- This beam lies on the floor across the front left of a robot's frame, and holds welding fixtures.
- Fixtures clamp into 8 mm slots on a 40 mm grid, from the top or the front.
- Datum: the beam's outer end.
- One side rail, 80 × 80 mm, butts against its back, centred 325 mm from the datum. The rail's end has four M8 threads on a 40 mm square, 26 mm deep.
- The right-hand beam begins 680 mm from the datum.
- The top must be level with the rail's.
- Nothing may stand out in front, where people walk.
- The floor carries the weight; the joint only keeps the beam in place.
- 1,000 a year, used indoors.

An 80 × 80 slotted profile in 6063-T6 matches the rail's height and has the fixtures' slots on every side. It is sawn to 610 mm, which leaves 70 mm to the neighbouring beam.

The rail's four threads can be reached straight through the beam, so no brackets are needed. Four Ø9 holes on a 40 mm square, 325 mm from the outer end, run from front to back.

At the front each hole is opened to Ø15, 12 mm deep. The slot is 11 mm deep, so the screw head lands on a flat cut just below its floor, and an 8 mm high head stays inside the beam. With 68 mm left under the head, an M8 × 90 screw reaches 22 mm into the rail's 26 mm thread.

The heads block the two front slots for slot nuts. Nuts for the front go in from both ends of the beam, and fixtures there keep off the 55 mm between 297.5 and 352.5 mm from the outer end. The top slots stay free over their whole length.

Sawing, drilling and anodising are all it needs.

The part in build123d (millimetres):

```python
"""Left front beam."""

import math
from collections import namedtuple
from build123d import *

Round = namedtuple("Round", "plane d depth above cored fit island ramp", defaults=(0, 0, False, 0, 0))  # ramp: length of a 30 degree lead-in
Flat = namedtuple("Flat", "plane size r depth above", defaults=(0,))
Holes = namedtuple("Holes", "plane spots d depth kind through above", defaults=("drill", True, 0))
Hexagon = namedtuple("Hexagon", "plane across depth")
Notch = namedtuple("Notch", "plane length depth", defaults=(1.5,))  # a 90 degree V along the plane's x
Kerf = namedtuple("Kerf", "plane r")  # a saw cut on the plane, through the +y half of a hub
Slit = namedtuple("Slit", "plane length depth")  # a round-ended slot along the plane's x
PITCH = {3: 0.5, 4: 0.7, 5: 0.8, 6: 1.0, 8: 1.25, 10: 1.5, 12: 1.75, 16: 2.0}


def py(y, way=1, x=0, z=0):
    return Plane((x, y, z), (1, 0, 0), (0, way, 0))


def pz(z, way=1, x=0, y=0):
    return Plane((x, y, z), (1, 0, 0), (0, 0, way))


def polar(r, angle):
    return r * math.cos(math.radians(angle)), r * math.sin(math.radians(angle))


def ring(pcd, count, start=0):
    return [polar(pcd / 2, start + 360 * k / count) for k in range(count)]


def grid(a, b):
    return sorted({(i * a / 2, j * b / 2) for i in (-1, 1) for j in (-1, 1)})


def clear(plane, spots, d, depth):
    """Medium clearance holes to ISO 273, but for M16, which gets 18 instead of 17.5."""
    return Holes(plane, spots, {3: 3.4, 4: 4.5, 5: 5.5, 6: 6.6, 8: 9, 10: 11, 12: 13.5, 16: 18}[d], depth)


def spotface(holes, d, above):
    return Holes(holes.plane, holes.spots, d, 0, "spot", False, above)


BEAM = 80
EDGE = 0.3
KERF_W, SLIT_W = 1, 3  # widths of a Kerf and a Slit
SLOT_GRID, SLOT, SLOT_LIP, SLOT_DEPTH, CORE = 40, 8.2, 4.5, 11, 6.8
CROSS_L = 630
FRONT_L = 610
CROSS_X = -325
RAIL_XS = [CROSS_X - BEAM / 2, CROSS_X + CROSS_L + BEAM / 2]
FRONT_XS = [-690, -10]  # the left beam's outer end and the right beam's inner end, from the robot's upright axis; the part itself starts at x = 0
RAIL_CORES = grid(SLOT_GRID, SLOT_GRID)
FRONT_SCREWS = [clear(py(12 - BEAM / 2, -1, rail - x), RAIL_CORES, 8, BEAM - 12) for rail, x in zip(RAIL_XS, FRONT_XS)]
FRONT_CUTS = [[screws, spotface(screws, 15, 12)] for screws in FRONT_SCREWS]


def outline(points, plane=Plane.XY):
    """A face through (u, v) or (u, v, corner radius)."""
    face = Face(Wire.make_polygon([p[:2] for p in points]))
    for u, v, r in (p for p in points if len(p) == 3):
        face = face.fillet_2d(r, [face.vertices().sort_by_distance((u, v, 0))[0]])
    return plane * (face if face.normal_at().Z > 0 else -face)


def oblong(w, h, r, plane=Plane.XY):
    return outline([(i * w / 2, j * h / 2, r) for i, j in ((-1, -1), (1, -1), (1, 1), (-1, 1))], plane)


def hexagon(across, plane=Plane.XY):
    return outline(ring(across / math.cos(math.pi / 6), 6, 30), plane)


def half(points):
    """The half section (r, z) of a round piece."""
    return outline(points, Plane.XZ)


def spun(points, plane):
    return plane * Solid.revolve(half(points), 360, Axis.Z)


def on(holes):
    """The place of each hole of a pattern."""
    return [holes.plane.location * Pos(*spot) for spot in holes.spots]


def drill_size(holes):
    return {"tap": round(holes.d - PITCH.get(holes.d, 0) + 0.01, 1), "ream": holes.d - 0.2}.get(holes.kind, holes.d)


def drill_depth(holes):
    """Blind holes are drilled deeper than they are tapped or reamed."""
    return holes.depth + (0 if holes.through else {"tap": 2 * PITCH.get(holes.d, 0), "ream": 1}.get(holes.kind, 0))


def removed(feature):
    """The solids that a machined feature takes away."""
    if isinstance(feature, Hexagon):
        return [Solid.extrude((hexagon(2 * feature.across, feature.plane) - hexagon(feature.across, feature.plane)).face(), feature.plane.z_dir * -feature.depth)]
    if isinstance(feature, Notch):
        vee = outline([(0, -feature.depth), (feature.depth + 1, 1), (-feature.depth - 1, 1)], Plane.YZ.offset(-feature.length / 2))
        return [feature.plane * Solid.extrude(vee, (feature.length, 0, 0))]
    if isinstance(feature, Kerf):
        return [Solid.extrude(outline([(-feature.r, 0), (feature.r, 0), (feature.r, feature.r), (-feature.r, feature.r)], pz(feature.plane.origin.Z)), feature.plane.z_dir * KERF_W)]
    if isinstance(feature, Slit):
        with BuildSketch(mode=Mode.PRIVATE) as slot:
            SlotCenterPoint((feature.length / 2, 0), (feature.length, 0), SLIT_W)
        return [feature.plane * Solid.extrude(slot.face(), (0, 0, -feature.depth))]
    if isinstance(feature, Flat):
        return [Solid.extrude(oblong(*feature.size, feature.r, feature.plane.offset(-feature.depth)), feature.plane.z_dir * (feature.depth + feature.above))]
    r, floor = feature.d / 2, -feature.depth
    if isinstance(feature, Round):
        lead_in = [(r, -feature.ramp), (r + feature.ramp * math.tan(math.pi / 6), 0)] if feature.ramp else [(r, -EDGE), (r + EDGE, 0)]
        mouth = lead_in if feature.fit else [(r, feature.above)]
        return [spun([(feature.island / 2, floor), (r, floor), *mouth, (feature.island / 2, feature.above)], feature.plane)]
    core, deep = drill_size(feature) / 2, -drill_depth(feature)
    cone = [(0, deep - core / math.tan(math.radians((118 if feature.kind == "jig" else 140) / 2)))]
    end = [*cone, (core, deep), (core, floor)] if deep < floor else cone if feature.kind in ("drill", "jig") and not feature.through else [(0, floor)]
    hole = spun([*end, (r, floor), (r, feature.above), (0, feature.above)], Plane.XY)
    return [place * hole for place in on(feature)]


def machine(features):
    """Cuts seats, pockets and holes into the part that is being built."""
    for feature in features:
        add(removed(feature), mode=Mode.SUBTRACT, clean=False)


def beam_section(width):
    """Outline and hollows of the slotted profile, as (y, z) points."""
    slot = [(-SLOT / 2, 0), (-SLOT / 2, SLOT_LIP), (-10, SLOT_LIP), (-10, 7), (-6, SLOT_DEPTH)]
    slot += [(-u, v) for u, v in slot[::-1]]
    places = lambda size: [SLOT_GRID * (k + 0.5) - size / 2 for k in range(size // SLOT_GRID)]
    rim = []
    for (a, b), along, out in zip(((1, 0), (0, 1), (-1, 0), (0, -1)), (width, BEAM) * 2, (BEAM, width) * 2):
        side = [(2 - along / 2, 0), *((c + u, v) for c in places(along) for u, v in slot), (along / 2 - 2, 0)]
        rim += [(a * u - b * (v - out / 2), b * u + a * (v - out / 2)) for u, v in side]
    box = lambda y, z, w, h: [(y + i * w / 2, z + j * h / 2) for i, j in ((-1, -1), (1, -1), (1, 1), (-1, 1))]
    between = [c + SLOT_GRID / 2 for c in places(width)[:-1]]
    hollows = [box(y, 0, 22, 44) for y in between] + [box(y, z, 12, 10) for y in between for z in (-31, 31)] + [box(y, z, 5, 5) for y, z in grid(width - 10, BEAM - 10)]
    return rim, hollows, [(y, z) for y in places(width) for z in places(BEAM)]


width = BEAM
length = FRONT_L
features = FRONT_CUTS[0]

rim, hollows, cores = beam_section(width)
with BuildPart() as part:
    with BuildSketch(Plane.YZ):
        Polygon(*rim, align=None)
        for hollow in hollows:
            Polygon(*hollow, align=None, mode=Mode.SUBTRACT)
        with Locations(*cores):
            Circle(CORE / 2, mode=Mode.SUBTRACT)
    extrude(amount=length)
    machine(features)

result = part.part
```
